Far end plate of an air slide: it holds two shafts and the cylinder, and feeds the cylinder from the hollow shaft. Datum: foot of the inner face at mid-width; x across, y outward, z up; mm.

- Cylinder plug, 21.56 diameter, at x 0, z 24, bottoming at y 12; air enters its 8 mm bore. Its O-ring, 22.2 across when fitted, seals at y 8 to 10. The cylinder, as wide as the plug, ends at y 6.
- Solid shaft, 16, at x −40, z 18, ending at y 10, tapped M8.
- Hollow shaft, 16, at x 40, z 18, ending at y 4.5; its G1/8 stud reaches y 16.
- M10 x 1 stop or absorber at x ±32, z 37, 1,200 N; the stop's tip (x 32) swells to 9.6 up to y 3.
- Machine screws at x ±20, y 8.5: M5 from above or M6 from below.
- Switch rail, either side: M3 at y 5, z 28.5, clear of a carriage reaching x ±58.5.

Air reaches 1.0 MPa. Drills cut ten diameters deep. 1,200 a year.

The hard part is the air path from x 40 to the middle. I drill it from the side at y 20.5, with its edge 2.1 mm beyond the stud's end. At 4.8 mm diameter it may go 48 mm deep.

The round pocket behind the plug starts 51 mm from the side at that height, out of reach. An undercut at y 18 to 23 widens the pocket towards the shaft, and a 46.5 mm hole then meets it. The hole is drilled first, in solid metal. A 5.1 mm ball in a 5 mm reamed mouth closes it.

The undercut leaves 2.5 mm of floor in a plate 25.5 mm thick. The width of 120 mm keeps the rail 1.5 mm off the carriage.

A groove under the hollow shaft's end takes a face O-ring, which passes freely over the stud's thread. The stop's tip gets a 10.5 mm counterbore. The blank is sawn from 6061-T6 extrusion with the foot relief in its section, then milled on six sides and anodised.

The part in CadQuery (millimetres):

```python
"""Far plate."""

import math

import cadquery as cq

SHAFT_X, SHAFT_Z = 40, 18
TUBE_Z = 24
STOP_X, STOP_Z = 32, 37
EDGE = 0.5  # chamfer of outer edges and lead-in of seats
BREAK = 0.3  # chamfer of small edges
LEAD, LEAD_L = 0.45, 1.5  # the 17 degree lead-in that a seal passes; its mouth is 0.3 wider than the fitted O-ring
SIDES = (-1, 1)
M3 = (3, 0.5, 2.5)
M6 = (6, 1, 5)
M10_FINE = (10, 1, 9)
G_EIGHTH = (9.728, 0.907, 8.8)  # ISO 228 G1/8 air port
RUN_OUT = 2  # pitches of plain hole under a blind thread
PLATE_W, PLATE_H, PLATE_T = 120, 45, 25.5
RELIEF_FROM, RELIEF_W, RELIEF_DEPTH = 4, 13.5, 1  # under each plate, from its inner face
MOUNT_X, MOUNT_Y = 20, 8.5
MOUNT_D, MOUNT_TAP = 5.2, 10  # passes M5 from above, takes M6 from below
MOUNT_SINK_D, MOUNT_SINK = 9.5, 5.5
TUBE_SEAT = 12
SHAFT_SEAT = 10
SHAFT_SCREW_D, SHAFT_SINK_D, SHAFT_SINK = 9, 14, 8.3  # for the M8 screws
RAIL_SCREW_Y, RAIL_SCREW_Z, RAIL_TAP = 5, 28.5, 7
AIR_SEAT, STUD_TAP = 4.5, 17.5  # the air shaft's seat and its stud's thread in the far plate
GALLERY_D, GALLERY_DEPTH = 19.5, 23  # air pocket behind the far spigot
RECESS_D, RECESS_W, RECESS_X, RECESS_Z = 19, 5, 6.5, 22.5  # undercut that takes this pocket towards the air shaft
CROSS_Y, CROSS_Z, CROSS_DEPTH = 20.5, 20, 46.5  # drilling past the air shaft's stud, and 2 into that undercut
CROSS_D = 4.8
PLUG_SEAT_D = 5
PLUG_SEAT = 6
SHAFT_D = 16
TUBE_D = 21.6  # seat of the cylinder and its plug
CORD = 1.5
GLAND_DEPTH = 1.2
SHAFT_RING = 11
SHAFT_GLAND_D = SHAFT_RING + 2 * CORD  # face seal under the air shaft's end
TIP_ROOM_D, TIP_ROOM = 10.5, 4

# The plate's faces, with the local axes of their points
TOP = cq.Workplane("XY", origin=(0, 0, PLATE_H))  # x, y
FOOT = cq.Workplane("YX", origin=(0, 0, RELIEF_DEPTH))  # y, x
INNER = cq.Workplane("XZ")  # x, z
OUTER = cq.Workplane("ZX", origin=(0, PLATE_T, 0))  # z, x
RIGHT = cq.Workplane("YZ", origin=(PLATE_W / 2, 0, 0))  # y, z
LEFT = cq.Workplane("ZY", origin=(-PLATE_W / 2, 0, 0))  # z, y


def seat(d, lead=EDGE):
    """Diameter, mouth diameter and mouth angle of a hole with a 45 degree chamfer."""
    return d, d + 2 * lead, 90


def tapped(thread):
    """A tapped hole, plain at its major diameter."""
    return seat(thread[0], thread[1] / 5)


def drilled(thread, depth):
    """How deep the hole for a blind thread goes."""
    return depth + RUN_OUT * thread[1]


def plate_outline():
    """The plate's extruded section (y, z), from the inner face outward."""
    return [(EDGE, 0), (RELIEF_FROM, 0), (RELIEF_FROM + RELIEF_DEPTH, RELIEF_DEPTH),
            (RELIEF_FROM + RELIEF_W - RELIEF_DEPTH, RELIEF_DEPTH), (RELIEF_FROM + RELIEF_W, 0),
            (PLATE_T - EDGE, 0), (PLATE_T, EDGE), (PLATE_T, PLATE_H - EDGE),
            (PLATE_T - EDGE, PLATE_H), (EDGE, PLATE_H), (0, PLATE_H - EDGE), (0, EDGE)]


def plate_blank():
    """What both end plates share. The origin is at the foot of the inner face."""
    plate = (
        cq.Workplane("YZ")
        .polyline(plate_outline()).close()
        .extrude(PLATE_W / 2, both=True)
        .faces("<X or >X").edges().chamfer(EDGE)
    )

    mounts = [(side * MOUNT_X, MOUNT_Y) for side in SIDES]
    plate = (
        plate.copyWorkplane(TOP)
        .pushPoints(mounts).cskHole(*seat(MOUNT_SINK_D), MOUNT_SINK)
        .pushPoints(mounts).hole(MOUNT_D, PLATE_H)
        .copyWorkplane(FOOT)
        .pushPoints([(y, x) for x, y in mounts]).cskHole(*tapped(M6), MOUNT_TAP)
    )

    tube_seat = (
        cq.Workplane("XY", origin=(0, 0, TUBE_Z))
        .polyline([(0, 0), (TUBE_D / 2 + LEAD, 0), (TUBE_D / 2, LEAD_L),
                   (TUBE_D / 2, TUBE_SEAT), (0, TUBE_SEAT)])
        .close()
        .revolve(360, (0, 0), (0, 1))
    )
    plate = plate.cut(tube_seat)

    plate = (
        plate.copyWorkplane(INNER)
        .pushPoints([(-SHAFT_X, SHAFT_Z)]).cskHole(*seat(SHAFT_D), SHAFT_SEAT)
        .copyWorkplane(OUTER)
        .pushPoints([(SHAFT_Z, -SHAFT_X)]).cskHole(*seat(SHAFT_SINK_D), SHAFT_SINK)
        .pushPoints([(SHAFT_Z, -SHAFT_X)]).hole(SHAFT_SCREW_D, PLATE_T)
    )

    # one for the stop screw, one spare for a shock absorber
    stops = [(side * STOP_X, STOP_Z) for side in SIDES]
    plate = (
        plate.copyWorkplane(INNER)
        .pushPoints(stops).cskHole(*tapped(M10_FINE), PLATE_T)
        .copyWorkplane(OUTER)
        .pushPoints([(z, x) for x, z in stops]).cskHole(*tapped(M10_FINE), PLATE_T)
        # room for the stop's tip to swell
        .copyWorkplane(INNER)
        .pushPoints([(STOP_X, STOP_Z)]).cskHole(*seat(TIP_ROOM_D, BREAK), TIP_ROOM)
    )

    # the switch rail fits either side
    for face, point in ((LEFT, (RAIL_SCREW_Z, RAIL_SCREW_Y)), (RIGHT, (RAIL_SCREW_Y, RAIL_SCREW_Z))):
        plate = (
            plate.copyWorkplane(face)
            .pushPoints([point]).cskHole(*tapped(M3), RAIL_TAP)
            .pushPoints([point]).hole(M3[2], drilled(M3, RAIL_TAP))
        )
    return plate


# the air shaft's seat, its O-ring and its stud
air_shaft = [(SHAFT_X, SHAFT_Z)]
plate = (
    plate_blank()
    .copyWorkplane(INNER)
    .pushPoints(air_shaft).cskHole(*seat(SHAFT_D), AIR_SEAT)
    .pushPoints(air_shaft).hole(SHAFT_GLAND_D, AIR_SEAT + GLAND_DEPTH)
    .pushPoints(air_shaft).hole(G_EIGHTH[0], STUD_TAP)
    .pushPoints(air_shaft).hole(G_EIGHTH[2], GALLERY_DEPTH)
    .pushPoints([(0, TUBE_Z)]).hole(GALLERY_D, GALLERY_DEPTH)
)

recess_run = math.hypot(RECESS_X, RECESS_Z - TUBE_Z)
recess_angle = math.degrees(math.atan2(RECESS_Z - TUBE_Z, RECESS_X))
recess = (
    cq.Workplane("XZ", origin=(0, GALLERY_DEPTH, 0))
    .pushPoints([(RECESS_X / 2, (TUBE_Z + RECESS_Z) / 2)])
    .slot2D(recess_run + RECESS_D, RECESS_D, recess_angle)
    .extrude(RECESS_W)
)
plate = plate.cut(recess)

plate = (
    plate.copyWorkplane(RIGHT)
    .pushPoints([(CROSS_Y, CROSS_Z)]).hole(CROSS_D, CROSS_DEPTH)
    .pushPoints([(CROSS_Y, CROSS_Z)]).hole(PLUG_SEAT_D, PLUG_SEAT)
)

result = plate
```
